A pressure gauge at the front of a chiller must read the refrigerant's condensing pressure at a brass header farther back. Design the line between them.

- Datum: the mouth of the header's socket, which faces forward.
- The gauge's socket faces rearward. Its mouth is 233.5 mm ahead of the datum, 62 mm to the left and 21 mm lower.
- Both sockets take a round 3 mm end, 6 mm deep, for brazing.
- A shelf lies 19 mm above the datum. A compressor's shell, which rocks on its mounts, and a condenser end some 50 mm below it. Keep between 15 mm above and 45 mm below, and no farther right than the datum.
- Within 6 mm of the datum, a bracket's edge comes down to 4 mm above it, and a screw's head to 6.5 mm.
- A water valve's 3 mm tube leaves the header 27 mm to the left, at the datum's height. It runs 74.5 mm forward, then turns left. Keep clear of it.
- R134a at up to 2.0 MPa; the pointer should not flutter.
- If the gauge breaks, the charge should escape slowly.
- Yearly quantity: 400.

Only pressure has to travel, not flow, so the bore can be tiny. Copper tube of 3 mm with a 0.8 mm wall leaves 1.4 mm. That damps the compressor's pulses and throttles a leak. At 2.0 MPa the wall sees 2.0 × 0.7 / 0.8 = 1.8 MPa on average. In so thick a wall the stress peaks at the bore, at 2.0 × (1.5² + 0.7²) / (1.5² − 0.7²) = 3.1 MPa, about a tenth of what soft copper bears before it yields. Copper also brazes readily into both sockets.

The tube leaves the header straight forward for most of the way, drops 21 mm, crosses 62 mm to the left and runs forward into the gauge. These are three right-angle bends of 6 mm radius, twice the tube's diameter, made on a small bender. Even the short drop keeps 9 mm of straight tube between its bends for the clamp.

The whole line lies between the header's height and 21 mm below it, clear of shelf and compressor. It passes the water valve's tube with 24 mm between them. At the header it runs 4 − 1.5 = 2.5 mm under the bracket's edge, and 5 mm under the screw's head. The cross leg can flex a little, so small errors in the gauge's position don't strain the brazed ends.

CAD program (build123d, mm):

```python
"""Gauge capillary. Its origin is its end in the header's socket, 6 mm behind the datum; x runs right, y rearward, z up."""

import math
from build123d import *

X, Y, Z = Vector(1, 0, 0), Vector(0, 1, 0), Vector(0, 0, 1)
CUT, SIDES = Mode.SUBTRACT, (-1, 1)
BONDED_G12 = (28.6, 21.5, 2.5)
DEPTH = 870
SHEET = 2.5
BASE_YS = (6, DEPTH)
FRAME_PLAY = 2.5  # the side frames stand against the pan's front wall, and so far off its rear wall
POST_YS = (BASE_YS[0] + SHEET, BASE_YS[1] - SHEET - FRAME_PLAY)
RAIL_ZS = (249, 536.5, 902.5)
BOX_SHELF_YS = (12, 281)
TANK_SHELF_Z = RAIL_ZS[0] + 2 * SHEET
DECK_Z = 95
GAUGE = (-133, 499)
GAUGE_DEEP = 44
PORT_Z = 814
SUPPLY_X = -120
PORT_SHOULDER = 15
CAPILLARY = (3, 0.8, 6)
SOCKET = 8
FITTING_STOP = 14
CLIP_WALL = 2
TANK_YS = (420, 820)
TANK_H = 320
FOAM = 20
RIM_T = 6
LID_GASKET = 3
GASKET = 2
FLANGE_T = 8
LID_T, PUMP_T = 8, 12  # lid and pump plate keep the hanging pump's sway faster than it turns
TANK_Z = TANK_SHELF_Z + FOAM
RIM_Z = TANK_Z + TANK_H
LID_Z = RIM_Z + RIM_T + LID_GASKET
LID_TOP = LID_Z + LID_T
FLANGE_Z = LID_TOP + GASKET
FLANGE_TOP, PUMP_TOP = FLANGE_Z + FLANGE_T, FLANGE_Z + PUMP_T
FILL = (40, 560)
FILL_BEND_Y = 895
FILL_RISE = 60
FILL_ANGLE = 45
EX_PORTS = 42
EX_END = 16
EX_PITCH = 2.4
EX_STUB = 20
COND_L, COND_PLATES, COND_Y, COND_Z = 310, 30, 62, 309
EVAP_L, EVAP_PLATES, EVAP_Y, EVAP_Z = 206, 40, 440, 386
REF_X = -88  # the plane of both exchangers' refrigerant ports
WATER_X, RETURN_X = REF_X - EX_PORTS, REF_X + EX_PORTS
COND_FACE = COND_Y + COND_PLATES * EX_PITCH + 6 + EX_STUB
EVAP_FACE = EVAP_Y + EVAP_PLATES * EX_PITCH + 6 + EX_STUB
COND_ZS = [COND_Z + s * (COND_L / 2 - EX_END) for s in SIDES]
EVAP_ZS = [EVAP_Z + s * (EVAP_L / 2 - EX_END) for s in SIDES]
SUCTION_Y, INJECT_Y, TRANSFER_Y, RETURN_Y = 612, 652, 622, 780  # where the evaporator's pipes turn
WATER_DROP_Y, WATER_OUT_Z = 345, 222
HEATER = (65, 505)
CASING_D = 88.9
CASING_T = 2
OVERFLOW_Z = 593
ELEMENT_D = 8
ELEMENT_SPAN = 26
BULB_D = 4
BULB_ZS = (470, 550)
BULB_TUBE = (1.5, 0.5, 4)
BULB_GLAND_R = 17
BULB_ARCH = (30, 13)
LIMITER = (85, 29)
LIMITER_SIZE = (34, 36, 26)
PUMP = (45, 720)
RISER_R = 50
STAGES = 4
STAGE_H = 20
STAGE_Z = 302
HEAD_H = 30
HEAD_Z = STAGE_Z + STAGES * STAGE_H
OUTLET_XS = (-24, 16)
OUTLET_AXIS = 18
MANIFOLD_ZS = (-24, 21)
METER_L = 65
COMPRESSOR = (50, 165)
MOUNT_H = 20
COMP_Z = DECK_Z + MOUNT_H
COMP_IN, COMP_OUT = (52, 361), (105, 255)  # stubs: behind the axis, and height
STAY_X = 159.5
ACC_FOAM = (107, 9)
ACCUMULATOR = (STAY_X - CLIP_WALL - ACC_FOAM[0] / 2, 335)
ACC_L = 220
ACC_CAP = 20
ACC_BEND = 26
ACC_INLET = 24
ACC_STUB, STUB_COUPLING = 45, (18, 18)  # copper stubs, brazed in before it is coated, keep the torch from the paint; their couplings' diameter and length
ACC_TOP = DECK_Z + ACC_L + 2 * ACC_CAP
STUB_TOP, STUB_GAP = ACC_TOP + ACC_STUB, STUB_COUPLING[1] - 2 * SOCKET
HEADER_Z = 520
HEADER_W = 30
HEADER_ZS = (-12.5, 17.5)
CAPILLARY_SOCKET = 6
HEADER_Y = BOX_SHELF_YS[1] + SHEET + HEADER_W / 2
GAS_X = -20
PILOT_X = -98
GAUGE_TAP_X = -71
LOOP_X, LOOP_Y, LOOP_ZS, SUCTION_TOP = 35, 360, (230, 440), 518  # the discharge loop sways at 64 and 77 Hz, between the compressor's 48 and its double
SWING_X, SWING_YS, SWING_ZS = 160, (228, 130), (340, 455)  # the intake's loop, which lets the compressor rock on its mounts, sways at 120 Hz
DRIER_Y = 350
DRIER_Z = 252
DRIER_L = 120
GLASS_L = 119
EEV_Z = 745
EEV_STUB = 35
TEE = 28
SUCTION_Z, SUCTION_BLOCK = 665, ((-18, 18), (-22, 14), (-18, 18))
VALVE_L = 76
NIPPLE_L = 8
UNION_L = 33
VALVE_Y = COND_FACE + UNION_L + NIPPLE_L + 2 * BONDED_G12[2] + VALVE_L / 2
PILOT_DROP = (CLIP_WALL + CAPILLARY[0] / 2 - STAY_X, VALVE_Y - 35)  # where the water valve's tube comes down
CUP_D = 34
PILOT_Z = -61


def at(point, axis=Z, across=None):
    """A place whose z lies along axis."""
    return Location(Plane(point, x_dir=across or (Y if abs(axis.X) > 0.9 else X), z_dir=axis))


def circle(place, d, count, start=0):
    return [place * Rot(0, 0, start + 360 * k / count) * Pos(d / 2, 0, 0) for k in range(count)]


def lifted(places, z):
    return [place * Pos(0, 0, z) for place in places]


PORT_Y = POST_YS[1] - PORT_SHOULDER
FILL_WAY = Y.rotate(Axis.X, FILL_ANGLE)
CAP_AT = at(Vector(FILL[0], FILL_BEND_Y, FILL[1]) + FILL_WAY * FILL_RISE, FILL_WAY)
HEATER_AT = Pos(*HEATER, FLANGE_Z)
ELEMENTS_AT = circle(HEATER_AT, ELEMENT_SPAN * math.sqrt(3), 3, 30)
BULB_AT = Pos(HEATER[0] + (ELEMENT_SPAN - ELEMENT_D - BULB_D) / 2, ELEMENTS_AT[2].position.Y)
OUTLET_AT = Pos(PUMP[0] - RISER_R, PUMP[1], PUMP_TOP)
METER_SEAT_AT = at((SUPPLY_X, PUMP[1], PORT_Z + MANIFOLD_ZS[0]), -Z)
METER_AT = METER_SEAT_AT * Pos(0, 0, BONDED_G12[2])
VALVE_AT = Pos(WATER_X, VALVE_Y, COND_ZS[0])
GLASS_AT = at((REF_X, DRIER_Y, DRIER_Z + DRIER_L - SOCKET), Z, -X - Y)
STUBS_AT = [Pos(*ACCUMULATOR, STUB_TOP) * Pos(*spot) for spot in ((ACC_INLET, 0), (0, -ACC_BEND))]
FITTING_SEATS_AT = [
    VALVE_AT * at((0, VALVE_L / 2, 0), Y),
    at((WATER_X, COND_FACE, COND_ZS[1]), Y),
    OUTLET_AT * at((OUTLET_XS[0], 0, OUTLET_AXIS), -X),
    METER_AT * Pos(0, 0, METER_L),
    at((RETURN_X, RETURN_Y, PORT_Z + MANIFOLD_ZS[0]), -Z),
]
FITTINGS_AT = lifted(FITTING_SEATS_AT, BONDED_G12[2])


def route(start, *turns):
    """A pipe's centre line: each turn gives the coordinates that change."""
    points = [Vector(start)]
    for turn in turns:
        points.append(Vector(*(turn.get(axis, value) for axis, value in zip("xyz", points[-1]))))
    return points


TUBE_STOPS = [(place * Pos(0, 0, FITTING_STOP)).position for place in FITTINGS_AT]
HEADER_IN, HEADER_TAP, EEV_END = HEADER_Z + HEADER_ZS[0] + SOCKET, HEADER_Y - HEADER_W / 2 + CAPILLARY_SOCKET, EEV_STUB - SOCKET
ROUTES = {
    "discharge": route((COMPRESSOR[0], COMPRESSOR[1] + COMP_OUT[0], COMP_Z + COMP_OUT[1] - SOCKET), dict(z=LOOP_ZS[1]), dict(x=LOOP_X, y=LOOP_Y), dict(z=LOOP_ZS[0]), dict(x=GAS_X, y=HEADER_Y), dict(z=HEADER_IN)),
    "condenser": route((REF_X, COND_FACE - SOCKET, COND_ZS[1]), dict(y=HEADER_Y), dict(z=HEADER_IN)),
    "liquid": route((REF_X, COND_FACE - SOCKET, COND_ZS[0]), dict(y=DRIER_Y), dict(z=DRIER_Z + SOCKET)),
    "liquid riser": route(GLASS_AT.position + Z * (GLASS_L - SOCKET), dict(z=EEV_Z - EEV_END)),
    "gas riser": route((GAS_X, HEADER_Y, HEADER_Z + HEADER_ZS[1] - SOCKET), dict(z=EEV_Z - EEV_END)),
    "expansion": route((REF_X, DRIER_Y + EEV_END, EEV_Z), dict(y=INJECT_Y - TEE / 2 + SOCKET)),
    "hot gas": route((GAS_X, HEADER_Y + EEV_END, EEV_Z), dict(y=INJECT_Y), dict(x=REF_X + TEE / 2 - SOCKET)),
    "evaporator in": route((REF_X, EVAP_FACE - SOCKET, EVAP_ZS[0]), dict(y=INJECT_Y), dict(z=EEV_Z - TEE / 2 + SOCKET)),
    "evaporator out": route((REF_X, EVAP_FACE - SOCKET, EVAP_ZS[1]), dict(y=SUCTION_Y), dict(z=SUCTION_Z + SUCTION_BLOCK[2][0] + SOCKET)),
    "suction": route((REF_X + SUCTION_BLOCK[0][1] - SOCKET, SUCTION_Y, SUCTION_Z), dict(x=GAS_X), dict(y=ACCUMULATOR[1]), dict(x=ACCUMULATOR[0] + ACC_INLET), dict(z=STUB_TOP + STUB_GAP)),
    "intake": route(STUBS_AT[1].position + Z * STUB_GAP, dict(z=SWING_ZS[1]), dict(x=SWING_X, y=SWING_YS[0]), dict(z=SWING_ZS[0]), dict(y=SWING_YS[1]),
                    dict(z=SUCTION_TOP), dict(x=COMPRESSOR[0], y=COMPRESSOR[1] + COMP_IN[0]), dict(z=COMP_Z + COMP_IN[1] - SOCKET)),
    "pilot": route((PILOT_X, HEADER_TAP, HEADER_Z), dict(y=PILOT_DROP[1]), dict(x=PILOT_DROP[0]), dict(z=COND_ZS[0] + PILOT_Z), dict(x=WATER_X), dict(y=VALVE_Y - CUP_D / 2 + 5)),
    "gauge": route((GAUGE_TAP_X, HEADER_TAP, HEADER_Z), dict(y=120), dict(z=GAUGE[1]), dict(x=GAUGE[0]), dict(y=BASE_YS[0] + GAUGE_DEEP - 6)),
    "water in": route(TUBE_STOPS[0], dict(y=PORT_Y + SOCKET)),
    "water out": route(TUBE_STOPS[1], dict(y=WATER_DROP_Y), dict(z=WATER_OUT_Z), dict(y=PORT_Y + SOCKET)),
    "supply": route(TUBE_STOPS[2], dict(x=SUPPLY_X), dict(z=TUBE_STOPS[3].Z)),
    "return": route(TUBE_STOPS[4], dict(z=EVAP_ZS[1]), dict(y=EVAP_FACE - SOCKET)),
    "transfer": route((RETURN_X, EVAP_FACE - SOCKET, EVAP_ZS[0]), dict(y=TRANSFER_Y), dict(x=HEATER[0]), dict(y=HEATER[1] + CASING_D / 2 - 2 * CASING_T)),
    "pump riser": route((PUMP[0] - RISER_R, PUMP[1], HEAD_Z + HEAD_H - SOCKET), dict(z=PUMP_TOP + 6)),
    "bulb": route(BULB_AT.position + Z * BULB_ZS[1], dict(z=OVERFLOW_Z), dict(x=HEATER[0], y=HEATER[1] - BULB_GLAND_R, z=LID_Z), dict(z=FLANGE_TOP + BULB_ARCH[1]), dict(y=HEATER[1] - BULB_ARCH[0]),
                  dict(z=FLANGE_TOP - BULB_TUBE[0]), dict(y=HEATER[1] - LIMITER[0]), dict(z=FLANGE_TOP + LIMITER[1] - LIMITER_SIZE[1] / 2)),
    "fill": route((FILL[0], TANK_YS[1] + SOCKET, FILL[1]), dict(y=FILL_BEND_Y), dict(y=CAP_AT.position.Y, z=CAP_AT.position.Z)),
}
points = ROUTES["gauge"]
stock = CAPILLARY

(d, wall, radius), points = stock, [point - points[0] for point in points]
with BuildPart() as pipe:
    with BuildLine() as path:
        FilletPolyline(*points, radius=radius) if len(points) > 2 else Line(*points)
    with BuildSketch(Plane((0, 0, 0), z_dir=points[1])):
        Circle(d / 2)
        Circle(d / 2 - wall, mode=CUT)
    sweep(path=path.wire())

result = pipe.part
```
